This rail carries the left half of a sheet-metal shed's rear wall on a concrete slab, holds it down and keeps rain outside. Measure x from the wall's middle towards the corner, y inward from the wall panels' backs and z from the slab: panel troughs 28 mm wide stand every 107.5 mm from x = 107.5 to 1,397.5, with lower edges at z = 16, crests out to y = -15 and 4.2 mm tapping screws at z = 26. The other half's rail ends at x = 53.25, with its top at z = 35.2 (y = 0 to 20) and 3.2 mm pilots at x = 15.75 and 40.75, y = 10; the side rail has flats at z = 14.2 and 35.2 with pilots at (1,434, -9) and (1,415, 10), and its inner foot reaches x = 1,383. Wind lifts the rail with about 0.7 kN against 8 mm slab anchors, and 10,000 are needed a year.

The rail has to be a gutter step, a screw strip and an anchor foot in one, so it is a stepped hat, roll-formed from 0.8 mm pre-painted galvanised steel with all holes and notches punched in the flat.

The outer step tops out at z = 15 and reaches y = -20, 5 mm beyond the crests, so water off the wall lands on it and runs outwards. Behind it a 21 mm riser stands against the troughs and takes their screws in 3.2 mm pilots.

Both flats lie one gauge above those of the neighbouring rails and lap over them. At the wall's middle only a 16 mm wide tongue of the top runs on, about 50 mm, with two 5 mm holes. At the corner the inner riser and foot stop at x = 1,382, where the side rail passes.

Left bare, two joints would let rain in under the rail: at the wall's middle the two halves' steps and risers end 1 mm apart, and at the corner the steps' fronts and the risers behind the steps stand 1.2 mm apart. Both are closed with a bead of neutral-cure silicone, which doesn't attack zinc, once the rails are screwed together and before the wall panels go on. It runs from the slab up the step's front, across the step (at the corner, along the edge of the lap) and up the riser to the lapped top. It is smoothed flat, as the panels' lower edges stand only 1 mm above the step. A tube of it goes into the kit.

Two 8.5 mm anchor holes sit mid-foot, 11 mm from the riser, so a 20 mm washer lies flat.

CAD program (OpenSCAD, mm):

```openscad
// Rear left base rail.

$fn = 96;

SKIN = 0.4;
FRAME = 0.8;
PILOT = 3.2;
CLEAR = 5;
HALF_WIDTH = 1425;
PITCH = 107.5;
LONG_WALL = 13;
WALL_FOOT = 16;
FOOT_ROW = WALL_FOOT + 10;
RAIL = 20;
STEP = 15;
SILL = 36;
OUTER_FOOT = 30;
INNER_FOOT = 42;
ANCHOR_HOLE = 8.5;  // for 8 mm anchors, which are set on site
BASE_JOINT = PITCH / 2;
TONGUE = 50;
LAP_SCREWS = [13, 38];
CORNER_SCREW = 9;
EPS = 0.1;

// The bent strip seen from its end, in y and z, with the radius of each bend
outside = 2 * FRAME;
inside = FRAME;
near = [
    [-OUTER_FOOT, FRAME, 0], [-RAIL, FRAME, inside],
    [-RAIL, STEP, outside], [0, STEP, inside],
    [0, SILL, outside], [RAIL, SILL, outside],
    [RAIL, FRAME, inside], [INNER_FOOT, FRAME, 0]
];
far = [
    [-OUTER_FOOT, 0, 0], [FRAME - RAIL, 0, outside],
    [FRAME - RAIL, STEP - FRAME, inside], [FRAME, STEP - FRAME, outside],
    [FRAME, SILL - FRAME, inside], [RAIL - FRAME, SILL - FRAME, inside],
    [RAIL - FRAME, 0, outside], [INNER_FOOT, 0, 0]
];

// Plan outline: the lap tongue at the joint and the notched corner at the far end.
// Sealant closes the slots beside the neighbouring rails on site.
tip = BASE_JOINT - TONGUE;
shoulder = BASE_JOINT + 0.5;

// Corner and lap screws
corner_seats = [
    [HALF_WIDTH + CORNER_SCREW, -CORNER_SCREW],
    [HALF_WIDTH - RAIL / 2, RAIL / 2]
];
lap_seats = [for (x = LAP_SCREWS) [BASE_JOINT - x, RAIL / 2]];

// Anchors
anchors = [200, HALF_WIDTH - 200];

function xy(p) = [p[0], p[1]];
function unit(v) = v / norm(v);

// Polygon of [x, y, radius] points with square corners
module rounded_polygon(points) {
    n = len(points);
    polygon([
        for (i = [0 : n - 1])
            let (
                p = xy(points[i]),
                r = points[i][2],
                a = unit(xy(points[(i + n - 1) % n]) - p),
                b = unit(xy(points[(i + 1) % n]) - p)
            )
            for (t = r > 0 ? [0 : 360 / $fn : 90] : [0])
                p + r * (a + b) - r * (b * cos(t) + a * sin(t))
    ]);
}

module strip() {
    rotate([90, 0, 90])
        linear_extrude(HALF_WIDTH + RAIL)
            rounded_polygon(concat(near, [for (i = [len(far) - 1 : -1 : 0]) far[i]]));
}

module plan() {
    translate([0, 0, -5])
        linear_extrude(SILL + 10)
            polygon([
                [tip, 2], [shoulder, 2], [shoulder, -100],
                [HALF_WIDTH + 100, -100], [HALF_WIDTH + 100, -1], [HALF_WIDTH, -1],
                [HALF_WIDTH, 18], [HALF_WIDTH - 43, 18], [HALF_WIDTH - 43, 100],
                [shoulder, 100], [shoulder, RAIL - 2], [tip, RAIL - 2]
            ]);
}

module drill_down(seats, diameter) {
    for (p = seats)
        translate([p[0], p[1], -EPS])
            cylinder(h = SILL + 2 * EPS, d = diameter);
}

difference() {
    intersection() {
        strip();
        plan();
    }

    drill_down(concat(corner_seats, lap_seats), CLEAR);
    drill_down([for (x = anchors) [x, (RAIL + INNER_FOOT) / 2]], ANCHOR_HOLE);

    // Trough screws, through the outer wall only
    for (n = [1 : LONG_WALL])
        translate([n * PITCH, -SKIN, FOOT_ROW])
            rotate([-90, 0, 0])
                cylinder(h = 3, d = PILOT);
}
```
